At the middle of a pyramid-shaped hand puzzle, this part carries four turning corner pieces on four axes that meet in one point, the datum, at 109.47° to one another. On each axis a corner piece turns on a flat ring, 6.4 mm across and 13.5 mm from the datum, and an ST2.9 tapping screw of 1.1 mm pitch ends 5 mm from the datum; the screw must hold there by its thread, be reset now and then by the player, and carry a steady 6 N outward, or about 50 N when a corner's tip is pulled off to reach the screw. Other pieces sweep past about 7 mm from each axis, the puzzle is used indoors with a little silicone grease, and 300,000 are needed a year.

The part is a bearing and a nut at once, so I mould it in acetal: it slides well against other plastics, and a tapping screw forms a tough thread in it.

Four round arms, 6.4 mm at their ends and slightly thicker toward the middle, leave 1.75 mm of wall round the thread. The mould opens along one arm, whose tapered pilot is moulded, 2.4 mm at its mouth, and runs on through the hub so that this is no solid lump. The other three arms slant to the pull. Their pilots are drilled afterwards in a jig, 2.3 mm across and 10.5 mm deep, which leaves 2 mm of full bore beyond the screw's end.

Two 1.7 mm holes along the pull core out each slanted arm. Both cross the pilot, and the outer one takes a little of the thread, which 8.5 mm of engagement can spare at 50 N.

The part in CadQuery (millimetres):

```python
"""Core."""

from math import acos, degrees, radians, tan
import cadquery as cq

AXIS_ANGLE = degrees(acos(-1 / 3))
GAP = 0.2  # half of it is added to the moulded pilot's mouth, over the drilled pilots' size
DRAFT = 0.5
ARM_D, ARM_L, PILOT_D, PILOT_DEPTH, DRILL_POINT = 6.4, 13.5, 2.3, 10.5, 118
RELIEF_D, RELIEF_AT = 1.7, (4.1, 8.5)  # small holes core out the three slanted arms, whose pilots are drilled after moulding


def post(d, start, end, draft=DRAFT):
    """A drafted post along z, d across at its start; a negative draft makes it thicker toward its end."""
    end_r = d / 2 - abs(end - start) * tan(radians(draft))
    return (
        cq.Workplane("XZ")
        .polyline([(0, start), (d / 2, start), (end_r, end), (0, end)])
        .close()
        .revolve(360, (0, 0), (0, 1))
    )


def three(body, r=0):
    """Three copies of a body around z, moved out by r."""
    return cq.Workplane("XY").polarArray(r, 0, 360, 3).eachpoint(body.val())


def slanted(body):
    """Three copies of an upright body, along the slanted arms."""
    return three(body.rotate((0, 0, 0), (0, 1, 0), AXIS_ANGLE))


def core_holes():
    """The moulded holes: the upright pilot, which runs through the hub, and the reliefs."""
    holes = post(PILOT_D + GAP / 2, ARM_L, -ARM_D)
    for r in RELIEF_AT:
        holes = holes.union(three(post(RELIEF_D, ARM_D / 2, -ARM_D - 1), r))
    return holes


def core_blank():
    arm = post(ARM_D, ARM_L, 0, draft=-DRAFT)
    return arm.union(slanted(arm)).cut(core_holes())


pilot_end = ARM_L - PILOT_DEPTH
drill_tip = pilot_end - PILOT_D / 2 / tan(radians(DRILL_POINT / 2))
drill = (
    cq.Workplane("XZ")
    .polyline([(0, drill_tip), (PILOT_D / 2, pilot_end), (PILOT_D / 2, ARM_L), (0, ARM_L)])
    .close()
    .revolve(360, (0, 0), (0, 1))
)

result = core_blank().cut(slanted(drill))
```
